Please design the inner half of the cover round a robot's upper arm. x runs from the shoulder axis to the elbow axis at 400 mm; y runs along those axes, away from the robot's middle.

- A 50.8 mm tube carries the arm, along x at y 139. It has 6 mm holes at x 105 and 325, facing this part.
- The shoulder's round neck, 144 mm across, ends at y 102 on the shoulder axis. The forearm's, 96 mm across, ends at y 78 on the elbow axis. Both turn against this part.
- The outer half meets it on a plane from y 168 at the shoulder to y 134 at the elbow. Four 2.9 mm tapping screws hold it, at x 105 and 325, 36 mm to each side of the tube's axis. Its posts land on this part at y 150, and the screws' heads seat at y 153.
- Inside go foam electrodes and a sensing board, with two 2.2 mm screws 34 mm apart.

People push the arm by this cover to teach it. Forty a year; the field of the electrodes must pass.

The electrodes rule out metal, and the numbers rule out a mould. I print it in PA12 powder with a 2.5 mm wall, and paint it. It is about 520 mm long, in one piece.

The tube takes the push of a hand through two ribs, 8 mm wide and cut to its 50.8 mm. Each has a 5.4 mm peg that reaches 3 mm into the tube's hole, so the cover can neither slide nor turn.

The four 9 mm screw posts stand at the ends of these ribs. The screws then clamp the halves round the tube where it is held, without bending the wall between.

Along the parting a lip 1.85 mm thick reaches 3 mm past the parting plane, which puts 2.8 mm of it under the outer half. It lines the halves up and closes the view through the 0.4 mm seam. Both round ends stop 1 mm short of the necks that turn against them. Two 7 mm posts carry the board.

The model, in build123d:

```python
"""Upper arm shell, the inner half. Below, "cover" means the outer half alone, and the "cap" closes that half's end at the elbow."""

import functools
import math
from bisect import bisect
from collections import namedtuple
from build123d import *

UPPER_ARM = 400
SEAM_2 = 102
SEAM_3 = 78
RUNNING_GAP = 1
WALL, SEAM_GAP, LAP, TONGUE, PLAY = 2.5, 0.4, 3, 1.6, 0.3  # wall, lap, the cover's tongue over it and the play between two prints
NECK_R = 72
ELBOW_R = 48
FAR_END = (395, 186, 70)
RIM = 6  # reach of the round edge at a cap
UPPER_SPLIT = (168, 134)
POST = 9
UPPER_RIBS = (105, 325)
RIB = 8
RIB_POSTS = 36
PAD = 3
PAD_SQUEEZE = 0.6
SENSING_AT = {"upper arm cover": (190, 184, 0), "upper arm shell": (190, 125, 43), "forearm": (170, 38, 0), "wrist bend": (-24, -1, -35), "wrist": (-4, 101, -35)}
UPPER_TUBE = 50.8
UPPER_TUBE_Y = 139
PEG = 6
SENSING_HOLES = [(-17, 0), (17, 0)]
PITCH = {2.5: 0.45, 3: 0.5, 4: 0.7, 5: 0.8, 6: 1.0, 7: 0.75, 8: 1.0, 12: 1.0}
CORE_HOLE = {2.2: 1.7, 2.9: 2.3}  # for tapping screws in nylon
REAM_STOCK = 0.2  # a reamed hole is drilled so much smaller


def facing(origin, z, x):
    return Plane(origin=origin, z_dir=z, x_dir=x)


PX, PY, PZ = Vector(1, 0, 0), Vector(0, 1, 0), Vector(0, 0, 1)


def oval(a, b=None, n=2):
    """A section of half sizes a, in the link's plane, and b, across it. n: 2 is an ellipse, 3 is full."""
    return lambda c, s: (abs(c / a) ** n + abs(s / (b or a)) ** n) ** (-1 / n)


def hexagon(apothem, n=14):
    """A section of six flats. The higher n, the tighter its corners."""
    sides = [(math.cos(k * math.pi / 3), math.sin(k * math.pi / 3)) for k in range(3)]
    return lambda c, s: apothem * sum(abs(c * p + s * q) ** n for p, q in sides) ** (-1 / n)


def eased(stations, values, x):
    """A fair curve through the values at the stations."""
    last = len(stations) - 1
    k = min(max(bisect(stations, x) - 1, 0), last - 1)
    h = stations[k + 1] - stations[k]
    p, q = ((values[j] - values[i]) / (stations[j] - stations[i]) * h for i, j in ((max(k - 1, 0), k + 1), (k, min(k + 2, last))))
    t = (x - stations[k]) / h
    if not 0 <= t <= 1:
        return values[k] + p * t if t < 0 else values[k + 1] + q * (t - 1)
    return (1 - t) ** 2 * ((1 + 2 * t) * values[k] + t * p) + t * t * ((3 - 2 * t) * values[k + 1] + (t - 1) * q)


def limb(along, rows, low=-math.inf, high=math.inf, edge=0):
    """A body along "x" or "y" through rows (station, centre, section), as the distance and the way out to a point.
    Past low and high it closes as a barrel, or flat with that edge radius."""
    stations, centres, sections = zip(*rows)

    def away(x, y, z):
        s, u = (x, y) if along == "x" else (y, x)
        past, u = s - min(max(s, low), high), u - eased(stations, centres, s) or 1e-6
        w = z if edge else math.hypot(z, past)
        r = math.hypot(u, w)
        d = r - eased(stations, [section(u / r, w / r) for section in sections], s)
        if edge:
            side = max(d + edge, 1e-6)
            d, u, z = math.hypot(side, past) - edge, u / r * side, z / r * side
        k = math.hypot(past, u, z)
        return d, ((past / k, u / k, z / k) if along == "x" else (u / k, past / k, z / k))
    return away


def end_cut(x, y, angle):
    """The flat that a cap's round edge runs out into."""
    c, s = math.cos(math.radians(angle)), math.sin(math.radians(angle))
    return lambda px, py, pz: ((px - x) * c + (py - y) * s - 0.15 * RIM, (c, s, 0))


def end_gate(end, back=0):
    x, y, angle = end
    return x - back * math.cos(math.radians(angle)), y - back * math.sin(math.radians(angle)), angle + 90, angle - 90


class Skin:
    """A trunk, with branches blended on and trims rounded off by their radii. It is lofted along runs of gates
    (x, y, left angle, right angle): sections about a point, folded at a fork so that three runs meet in a saddle."""

    def __init__(self, trunk, branches, trims, runs):
        self.trunk, self.branches, self.trims, self.runs = trunk, branches, trims, runs

    def away(self, x, y, z):
        d, way = self.trunk(x, y, z)
        for branch, radius in self.branches:
            e, other = branch(x, y, z)
            k = 1 + radius * (1 - sum(a * b for a, b in zip(way, other)))
            d = min(d, e) - max(k - abs(d - e), 0) ** 2 / (4 * k)
        for trim, k in self.trims:
            e = trim(x, y, z)[0]
            d = max(d, e) + max(k - abs(d - e), 0) ** 2 / (4 * k)
        return d

    @functools.cache
    def reach(self, start, way):
        """How far the surface is from a point inside, and its normal where it is met."""
        at = lambda r: [p + r * w for p, w in zip(start, way)]
        r, d = 0, self.away(*start)
        while d < 0:
            before, inside, r = r, d, r + max(-0.9 * d, 2)
            d = self.away(*at(r))
        while abs(d) > 1e-6:
            before, inside, r = r, d, r - d * (r - before) / (d - inside)
            d = self.away(*at(r))
        x, y, z = at(r)
        normal = Vector(self.away(x + 0.01, y, z) - d, self.away(x, y + 0.01, z) - d, self.away(x, y, z + 0.01) - d).normalized()
        return r, normal

    def point(self, start, way, depth):
        r, normal = self.reach(start, way)
        return Vector(start) + Vector(way) * (r - depth / normal.dot(Vector(way)))

    def half_section(self, x, y, angle, depth, steps=24):
        c, s = math.cos(math.radians(angle % 360)), math.sin(math.radians(angle % 360))
        ways = [(c * math.sin(t), s * math.sin(t), math.cos(t)) for t in (k * math.pi / steps for k in range(steps // 2 + 1))]
        top = [self.point((x, y, 0), way, depth) for way in ways]
        normal = self.reach((x, y, 0), ways[0])[1]
        lead = Vector(c, s, -(normal.X * c + normal.Y * s) / normal.Z) * (top[0].Z * math.pi / steps)
        points = top + [Vector(p.X, p.Y, -p.Z) for p in top[-2::-1]]
        return Edge.make_spline(points, [lead, Vector(-lead.X, -lead.Y, lead.Z)], parameters=list(range(steps + 1)), scale=False)

    def section(self, gate, depth):
        return Wire([self.half_section(*gate[:2], angle, depth) for angle in gate[2:]])

    def between(self, a, b, t):
        """The gate that lies a share t of the way from a to b, on both flanks."""
        mix = lambda p, q: p + (q - p) * t
        flank = lambda gate, side: self.point((*gate[:2], 0), tuple(PX.rotate(Axis.Z, gate[side])), 0)
        centre = mix(Vector(a[:2]), Vector(b[:2]))
        aims = [mix(flank(a, side), flank(b, side)) - centre for side in (2, 3)]
        return centre.X, centre.Y, *(math.degrees(math.atan2(aim.Y, aim.X)) for aim in aims)

    @functools.cache
    def lofts(self, depth):
        faces = []
        for run in self.runs:
            steps = {3: 12, 4: 8}.get(len(run), 7)
            gates = [self.between(a, b, k / steps) if k else a for a, b in zip(run, run[1:]) for k in range(steps)] + [run[-1]]
            faces += Shell.make_loft([self.section(gate, depth) for gate in gates]).faces()
        return faces

    @functools.cache
    def solid(self, depth=0, wall=0):
        """All that lies deeper than depth, or only a wall of it."""
        ends = [gate for run in self.runs for gate in (run[0], run[-1])]
        rims = [Face(self.section(gate, depth), [self.section(gate, depth + wall)] if wall else [])
                for gate in ends if sum(other[:2] == gate[:2] for other in ends) == 1]
        return Solid(Shell(rims + self.lofts(depth) + (self.lofts(depth + wall) if wall else [])))


UPPER_SKIN = Skin(
    limb("x", [(0, 162, oval(48, 70, 2.7)), (200, 150, oval(46, 65, 2.7)), (UPPER_ARM, 139, oval(42, 52, 2.8))], 0, UPPER_ARM - 10),
    [(limb("y", [(SEAM_2, 0, oval(NECK_R)), (162, 0, oval(70))], high=162, edge=30), 15),
     (limb("y", [(SEAM_3, UPPER_ARM, oval(ELBOW_R)), (135, 398, hexagon(49, 7)), (FAR_END[1], FAR_END[0], hexagon(45))]), 22)],
    [(end_cut(*FAR_END), RIM)],
    [[(0, 176, -40, -225), (0, 138, -21, -199), (0, SEAM_2 + RUNNING_GAP, 0, -180)],
     [(0, 176, 135, -40), (60, 170, 105, -52), (200, 159, 90, -90), (345, 148, 122, -122), (398, 143, 135, -133)],
     [(398, 143, 0, -133), (399, 110, 0, -152), (UPPER_ARM, SEAM_3 + RUNNING_GAP, 0, -180)],
     [(398, 143, 135, 0), end_gate(FAR_END, RIM)], [end_gate(FAR_END, RIM), end_gate(FAR_END)]])
Holes = namedtuple("Holes", "plane spots d depth kind through", defaults=["drill", True])  # the plane looks out of the material


def pins(plane, spots, d, length, mode=Mode.ADD):
    with BuildSketch(plane) as circles:
        with Locations(*spots):
            Circle(d / 2)
    extrude(circles.sketch, amount=length, mode=mode)


def drill(*patterns):
    for h in patterns:
        pins(h.plane, h.spots, h.d, -h.depth, Mode.SUBTRACT)
        if h.kind == "tap" and not h.through:
            pins(h.plane, h.spots, h.d - PITCH[h.d], -h.depth - 3 * PITCH[h.d], Mode.SUBTRACT)
        if h.kind == "ream" and not h.through:
            pins(h.plane, h.spots, h.d - REAM_STOCK, -h.depth - 1, Mode.SUBTRACT)


def block(x, y, z, mode=Mode.ADD):
    with Locations((sum(x) / 2, sum(y) / 2, sum(z) / 2)):
        Box(abs(x[1] - x[0]), abs(y[1] - y[0]), abs(z[1] - z[0]), mode=mode)


def outer_side(grow):
    way = Vector(UPPER_ARM, UPPER_SPLIT[1] - UPPER_SPLIT[0]).normalized()
    return Solid.make_box(600, 150, 200, facing(Vector(0, UPPER_SPLIT[0] - grow, -100) - way * 100, PZ, way))


def lipped_half(skin, side):
    """The wall outside a cover's side, with a lip that reaches under the cover."""
    add(skin.solid(0, WALL) - side(SEAM_GAP / 2))
    add(skin.solid(TONGUE + PLAY, 1.5 * WALL - TONGUE - PLAY) & (side(LAP + 2) - side(-LAP)))


def inside_of(skin):
    """Ends ribs and posts within the wall."""
    add(skin.solid(WALL / 2), mode=Mode.INTERSECT)


def pilots(plane, spots, depth=8, screw=2.9):
    return Holes(plane, spots, CORE_HOLE[screw], depth)


def saddles(stations, tube, y, side):
    """Ribs that grip a link's tube: from the shell's side with a peg each, from the cover's side through a pad."""
    for x in stations:
        block((x - RIB / 2, x + RIB / 2), (y + side * 14, y + side * 80), (-RIB_POSTS, RIB_POSTS))
    pins(Plane.YZ, [(y, 0)], tube + 2 * (PAD - PAD_SQUEEZE) * (side > 0), UPPER_ARM, Mode.SUBTRACT)
    if side < 0:
        pins(level(y - tube / 2 - 1), [(x, 0) for x in stations], PEG - 2 * PLAY, 4)


def level(y):
    """A plane across the level axes that looks toward +Y."""
    return facing((0, y, 0), PY, PX)


def rib_posts(stations):
    return [(x, v) for x in stations for v in (-RIB_POSTS, RIB_POSTS)]


def sensing_plane(shell):
    looks = {"upper arm shell": (PY, -PX), "wrist bend": (PZ, PY), "wrist": (PZ, PY)}.get(shell, (-PY, PX))
    return facing(SENSING_AT[shell], *looks)


UPPER_POSTS = level(150)


def spot(frame, *point):
    return (frame * Pos(*point)).position


def way(frame, direction):
    return spot(frame, *direction) - frame.position


def listed(vector):
    return [round(v, 5) for v in vector]


def on(body, frame, *points):
    return [(body, spot(frame, *p)) for p in points]


def cable(d, *legs, finish="black rubber", bend=3.1):
    """A cable along straight legs, with a bend of so many diameters' radius at each corner."""
    corners = [corner for leg in legs for corner in leg]
    ways = [(b[1] - a[1]).normalized() for a, b in zip(corners, corners[1:])]
    through = [(*corners[0], ways[0])]
    for (body, p), before, after in zip(corners[1:], ways, ways[1:]):
        lead = bend * d * math.tan(math.radians(before.get_angle(after)) / 2)
        through += [(body, p - before * lead, before), (body, p + after * lead, after)]
    through.append((*corners[-1], ways[-1]))
    kept = [a for a, b in zip(through, through[1:]) if (b[1] - a[1]).length > 0.8 or a is through[0]] + through[-1:]
    return {"d": d, "finish": finish, "through": [[body, listed(p), listed(w)] for body, p, w in kept]}


def lead(wire, *legs):
    return cable(wire.d, *legs, finish=wire.finish)


def before(j, wire, z):
    return on(j.turned if z < 0 else j.fixed, j.at, (*wire.lane, z))


with BuildPart() as shell:
    saddles(UPPER_RIBS, UPPER_TUBE, UPPER_TUBE_Y, -1)
    pins(UPPER_POSTS, rib_posts(UPPER_RIBS), POST, -70)
    pins(sensing_plane("upper arm shell"), SENSING_HOLES, 7, -20)
    inside_of(UPPER_SKIN)
    lipped_half(UPPER_SKIN, outer_side)
    drill(pilots(UPPER_POSTS, rib_posts(UPPER_RIBS)), pilots(sensing_plane("upper arm shell"), SENSING_HOLES, 6, 2.2))

result = shell.part
```
